Three reaction wheels turn a satellite about three axes, and one bracket has to hold them square to each other on the deck. We build one a year.

Datum is a corner point on the deck's top face, with x and y along the deck. One wheel's axis is vertical at (36, 36). The second runs along x, at y = 36 and 36 mm above the deck. The third runs along y, at x = 36 and the same height. Each wheel has a foot 50 mm square with four M3 threads on a 41 mm square, and weighs 0.185 kg.

The 6 mm deck has 3.4 mm holes at (8, 36), (36, 8), (58, 36) and (36, 58), reached from below. It takes 2.5 mm dowels at (6, 46) and (46, 6). Launch shakes the wheels at 53 g, about 96 N each.

Squareness matters most, so the bracket is one piece of 6061 with all three mounting faces milled on it, not an assembly of plates. It is an open corner: a floor and two walls.

Two wheels bolt to the outsides of the walls and the third stands on the floor inside. That one clears the walls by 11 mm, leaving room for the screw heads of the other two. The inner corner has a radius of 9 mm, which lets a stout cutter reach down the 55 mm of wall.

The walls are 4 mm thick. Taken alone, a wall 68 mm wide with 96 N acting 29 mm above the floor sees 2,784 / 181 = 15 MPa.

The floor is 7 mm thick. It has to sink the inner wheel's screw heads by 3.2 mm from below and carry the threads for the deck screws. Two pressed dowels set the bracket's position on the deck.

The part in CadQuery (millimetres):

```python
"""Wheel bracket. An open corner: its inner faces are x = 0, y = 0 and the floor."""

import cadquery as cq

CLEAR = {2: 2.4, 2.5: 2.9, 3: 3.4, 4: 4.5, 6: 6.6}  # ISO 273 medium
SINK = {2: (4.4, 2.0), 3: (6.5, 3.2), 4: (8.0, 4.2)}  # counterbores: diameter, depth
LEAD_IN = 0.3
DOWEL = (2.5, 10)
DOWEL_TIGHT = -0.02
CORNERS = [(1, 1), (-1, 1), (-1, -1), (1, -1)]
WHEEL_HOLES = (41, 41)
BRACKET, BRACKET_H, BRACKET_WALL, BRACKET_FLOOR, BRACKET_R, BRACKET_WHEEL = 64, 62, 4, 7, 9, 36
BRACKET_HOLES = [(8, 36), (36, 8), (58, 36), (36, 58)]
BRACKET_DOWELS = [(6, 46), (46, 6)]


def pattern(size, centre=(0, 0)):
    """The four corners of a rectangular hole pattern."""
    return [(centre[0] + sx * size[0] / 2, centre[1] + sy * size[1] / 2) for sx, sy in CORNERS]


def up(z):
    return cq.Workplane("XY", origin=(0, 0, z))


def down(z):
    """A face that looks down, with x and y as in the piece once y is mirrored by under()."""
    return cq.Workplane(cq.Plane(origin=(0, 0, z), xDir=(1, 0, 0), normal=(0, 0, -1)))


def under(points):
    return [(x, -y) for x, y in points]


feet = pattern(WHEEL_HOLES, (BRACKET_WHEEL, BRACKET_WHEEL))
front = cq.Workplane("XZ", origin=(0, -BRACKET_WALL, 0))
left = cq.Workplane("ZY", origin=(-BRACKET_WALL, 0, 0))
dowel = DOWEL[0] + DOWEL_TIGHT

room = (
    up(BRACKET_FLOOR)
    .box(2 * BRACKET, 2 * BRACKET, BRACKET_H - BRACKET_FLOOR, centered=False)
    .edges("|Z")
    .fillet(BRACKET_R)
)

bracket = (
    cq.Workplane("XY", origin=(-BRACKET_WALL, -BRACKET_WALL, 0))
    .box(BRACKET + BRACKET_WALL, BRACKET + BRACKET_WALL, BRACKET_H, centered=False)
    .edges("|Z")
    .fillet(1)
    .cut(room)
    .copyWorkplane(down(0))
    .pushPoints(under(feet))
    .cboreHole(CLEAR[3], *SINK[3])
    .copyWorkplane(up(BRACKET_FLOOR))
    .pushPoints(BRACKET_HOLES)
    .hole(3)
    .copyWorkplane(down(0))
    .pushPoints(under(BRACKET_DOWELS))
    .cskHole(dowel, dowel + 2 * LEAD_IN, 90)
    .copyWorkplane(front)
    .pushPoints(feet)
    .hole(CLEAR[3], BRACKET_WALL)
    .copyWorkplane(left)
    .pushPoints([(v, u) for u, v in feet])
    .hole(CLEAR[3], BRACKET_WALL)
)

result = bracket
```
